A toy robot's head holds a small loudspeaker in the back of its helmet and a lamp board in front of that. One piece must hold both. Heights run forward from the back of the speaker's rim.

- Speaker: 28 mm across, 5.5 g. The rim's flat back runs from 11.7 to 14 mm radius. The magnet, 13.5 mm across, stands 3.9 mm high.
- Press the rim with 2 to 6 N in all, so that it can't buzz.
- Two helmet bosses, 18.2 mm each side of the speaker's centre, end at height 4.3 mm. They take 2.2 x 6.5 mm tapping screws with 4.2 mm heads, driven from the front.
- Lamp board: 22 mm disc, 1 mm thick, 2.4 mm centre hole. Its back lies at 11.9 mm, held by one such screw.
- The helmet leaves 46 mm along the line of the bosses.
- 200,000 a year.

The clamp has to be a spring as well as a bracket, because moulded heights vary and a loose rim buzzes. I use a flat bar in ABS, 1.4 mm thick, 7 mm wide at its ends and 12 mm between the screws, with two feet that stand on the rim 12.9 mm from the centre.

The feet are 4.7 mm long. The loose bar therefore stops 0.4 mm short of the bosses. The screws close that gap, and the bar then clears the magnet by 0.4 mm. A plain bar, 7 mm wide all along, is too stiff for this, even with a gap of only 0.2 mm. To bend it that far at 5.3 mm beyond the feet takes about 1.7 N a side, but only while the ends are free to tilt. Tight screws hold them flat on the bosses, and that takes about 18 N a side. A plain bar therefore presses the speaker with some 36 N, six times the limit.

So each foot stands on a tongue of its own, 4.6 mm wide, rooted 3 mm from the centre and cut free by a 1 mm slot round its other three sides. The bar's 12 mm leave a 2.7 mm rail along each side. Tongue and rails give about 0.2 mm per newton a side, so the squeeze of 0.4 mm presses the speaker with some 4 N.

On the tightened bar, whose middle bows forward by 0.1 mm, a 6.1 mm post brings the lamp board to its height (4.3 + 0.1 + 1.4 + 6.1 = 11.9 mm) and has a 1.7 mm pilot for its screw. Feet point one way and the post the other, and all holes and slots run the same way, so an injection mould with two plates makes it without slides.

CAD program (FreeCAD, mm):

```python
"""Speaker clamp. Two feet press the speaker's rim; the post carries the lamp board.

Z runs forward from the bar's front face, which lies 6.1 mm in front of the rim's back until the screws draw it down.
SPEAKER_SEAT and CLAMP_DEPTH are measured backward from the helmet's parting face.
"""

import math

import FreeCAD as App
import Part
from FreeCAD import Vector

WALL = 1.4
SMALL_PILOT, SMALL_CLEAR, SMALL_BOSS = 1.7, 2.5, 4.4  # tapping screw 2.2 x 6.5; pilot hole, clearance hole and boss are diameters
SPEAKER_SEAT = 15
CLAMP_SCREW_X = 18.2
CLAMP_DEPTH = 8
CLAMP_POST = 6.1
SPEAKER_D = 28
SPEAKER_RIM_H = 0.6
BAR_WIDE = 12  # between the screws
END_WIDE = 7
FOOT_EXTRA = 0.2  # lifts the loose bar from 0.2 to 0.4 mm off its bosses, which is the squeeze
TONGUE_ROOT, TONGUE_END, TONGUE_WIDE, TONGUE_SLOT = 3, 14, 4.6, 1  # root and end are measured from the centre


def rectangle(x, length, width, z):
    """Closed wire of a rectangle centred on (x, 0) at height z."""
    a, b = length / 2, width / 2
    return Part.makePolygon([
        Vector(x - a, -b, z),
        Vector(x + a, -b, z),
        Vector(x + a, b, z),
        Vector(x - a, b, z),
        Vector(x - a, -b, z),
    ])


foot = SPEAKER_SEAT - SPEAKER_RIM_H - 0.5 - CLAMP_DEPTH + FOOT_EXTRA

# bar with round ends
x, r, w = CLAMP_SCREW_X, END_WIDE / 2, BAR_WIDE / 2
right_end = Part.Arc(Vector(x, -r, -WALL), Vector(x + r, 0, -WALL), Vector(x, r, -WALL)).toShape()
back = Part.makePolygon([Vector(x, r, -WALL), Vector(x, w, -WALL), Vector(-x, w, -WALL), Vector(-x, r, -WALL)])
left_end = Part.Arc(Vector(-x, r, -WALL), Vector(-x - r, 0, -WALL), Vector(-x, -r, -WALL)).toShape()
front = Part.makePolygon([Vector(-x, -r, -WALL), Vector(-x, -w, -WALL), Vector(x, -w, -WALL), Vector(x, -r, -WALL)])
outline = Part.Wire([right_end] + back.Edges + [left_end] + front.Edges)
clamp = Part.Face(outline).extrude(Vector(0, 0, WALL))

# both tongues, which spring with the feet
tongues = Part.makeBox(2 * TONGUE_END, TONGUE_WIDE, WALL + 2, Vector(-TONGUE_END, -TONGUE_WIDE / 2, -WALL - 1))
slot_long = TONGUE_END + TONGUE_SLOT - TONGUE_ROOT
slot_wide = TONGUE_WIDE + 2 * TONGUE_SLOT
for slot_x in (-TONGUE_END - TONGUE_SLOT, TONGUE_ROOT):
    slot = Part.makeBox(slot_long, slot_wide, WALL + 2, Vector(slot_x, -slot_wide / 2, -WALL - 1))
    clamp = clamp.cut(slot.cut(tongues))

# feet, tapered by 1 degree, and post
draft = (foot - WALL) * math.tan(math.radians(1))
added = [Part.makeCone(SMALL_BOSS / 2 + 0.1, SMALL_BOSS / 2, CLAMP_POST)]
for foot_x in (-(SPEAKER_D - 2.2) / 2, (SPEAKER_D - 2.2) / 2):
    tip = rectangle(foot_x, 1.5 - 2 * draft, TONGUE_WIDE - 0.4 - 2 * draft, -foot)
    root = rectangle(foot_x, 1.5, TONGUE_WIDE - 0.4, -WALL)
    added.append(Part.makeLoft([tip, root], True, True))
clamp = clamp.multiFuse(added).removeSplitter()

# screw holes
clamp = clamp.cut(Part.makeCylinder(SMALL_PILOT / 2, WALL + CLAMP_POST + 2, Vector(0, 0, -WALL - 1)))
for screw_x in (-CLAMP_SCREW_X, CLAMP_SCREW_X):
    clamp = clamp.cut(Part.makeCylinder(SMALL_CLEAR / 2, WALL + 2, Vector(screw_x, 0, -WALL - 1)))

result = clamp
Part.show(result)
```
